Needed 3,000 times a year, this piece closes the motor end of a reducer's gear room and holds two 20 x 32 x 7 ball bearings: one steadies the rear of the planet carrier with up to 250 N radially and must be free to slide, the other holds the sun gear's hub in place both ways. Counting from the face that meets the ring gear, toward the motor, the bearings lie from -3.5 to 3.5 and from 8 to 15, the ring gear has a 46 mm recess 3.5 deep in front, and the motor adapter meets the piece at 15 with a 42 mm bore. Four M4 screws on a 53 circle pass from the adapter into the ring gear, both neighbours are 60 mm across, a circlip on the hub sweeps 27 mm just behind the second bearing, and grease must not leak at the ring gear; sun and carrier have to share one axis.

One straight bore of 32.01 takes both bearings, so sun and carrier cannot be out of line by more than the play in and around the bearings. It is turned in the same chucking as the front spigot, which centres it on the ring gear. The 0.01 of clearance lets the carrier's bearing slide.

The second bearing rests against a shoulder at 15, where the bore narrows to 29.5. That still clears the 27 mm sweep of the hub's circlip. In front, a 32 mm bore circlip without lugs closes it in, with its groove in the space between the bearings.

The front spigot is 45.99 across and 3.2 long, and its groove squeezes a 1 mm O-ring by a quarter. A second spigot of 41.99 centres the adapter. 6061-T6 keeps the mass low, and hollow bar saves turning time. The four screws pass through plain 4.5 holes, and the piece is black anodised, with the bore and both spigots masked: a film 0.01 thick grows about half its thickness outward, so it would narrow the bore by 0.01 and leave the carrier's bearing no clearance to slide.

The part in FreeCAD (millimetres):

```python
"""Input housing."""

import FreeCAD as App
import Part
from FreeCAD import Vector
from math import cos, radians, sin

MALE_PLAY = 0.01
SEAT_PLAY = 0.01  # H6, where an outer ring must be free to slide
EDGE = 0.3
FRAME = 60
INPUT_L = 15
SPIGOT_D = 46
SPIGOT_L = 3.2
CAVITY_D = 42
CORD_GROOVE_D = 44.5
CORD_GROOVE_W = 1.3
M4_CLEAR = 4.5
SCREW_CIRCLE = 53
REAR_ANGLES = range(20, 360, 90)
INPUT_CLIP = (32, 33, 1.5, 2.3)  # DIN 9928, without lugs
CLIP_PLAY = 0.1
INPUT_SEAT_D = 32
REAR_BEARING_W = 7
INPUT_THROAT_D = 29.5
INPUT_BEARING_Z = 8
INPUT_CLIP_Z = INPUT_BEARING_Z - INPUT_CLIP[2]
INPUT_SHOULDER_Z = INPUT_BEARING_Z + REAR_BEARING_W


def polar(radius, angle):
    return radius * cos(radians(angle)), radius * sin(radians(angle))


def contour(*corners):
    """The points of a turned outline through (diameter, z) corners; a corner's third number chamfers it."""
    spots, points = [Vector(c[0] / 2, 0, c[1]) for c in corners], []
    for corner, before, here, after in zip(corners, spots[-1:] + spots, spots, spots[1:] + spots):
        points += [here + (p - here).normalize() * corner[2] for p in (before, after)] if corner[2:] else [here]
    return points


def turned(*corners):
    """The outline revolved about z."""
    points = contour(*corners)
    half = Part.Face(Part.makePolygon(points + points[:1]))
    return half.revolve(Vector(0, 0, 0), Vector(0, 0, 1), 360)


def band(bore, d, z, length):
    """A plain ring, bore or groove."""
    return turned((bore, z), (d, z), (d, z + length), (bore, z + length))


def clip_groove(clip, z):
    seat, groove, thickness = clip[:3]
    return band(2 * seat - groove, groove, z, thickness + CLIP_PLAY)


def bolt_circle(d, angles, z):
    return [Vector(*polar(d / 2, angle), z) for angle in angles]


seat, spigot, rear_spigot, end = INPUT_SEAT_D + SEAT_PLAY, SPIGOT_D - MALE_PLAY, CAVITY_D - MALE_PLAY, INPUT_L + SPIGOT_L
housing = turned(
    (seat, -SPIGOT_L, EDGE), (spigot, -SPIGOT_L, EDGE), (spigot, 0), (FRAME, 0, EDGE), (FRAME, INPUT_L, EDGE),
    (rear_spigot, INPUT_L), (rear_spigot, end, EDGE), (INPUT_THROAT_D, end), (INPUT_THROAT_D, INPUT_SHOULDER_Z),
    (seat, INPUT_SHOULDER_Z))
housing = housing.cut(clip_groove(INPUT_CLIP, INPUT_CLIP_Z - CLIP_PLAY))
housing = housing.cut(band(CORD_GROOVE_D, FRAME, -EDGE - CORD_GROOVE_W, CORD_GROOVE_W))
for spot in bolt_circle(SCREW_CIRCLE, REAR_ANGLES, -1):
    housing = housing.cut(Part.makeCylinder(M4_CLEAR / 2, INPUT_L + 2, spot))

result = housing
Part.show(result)
```
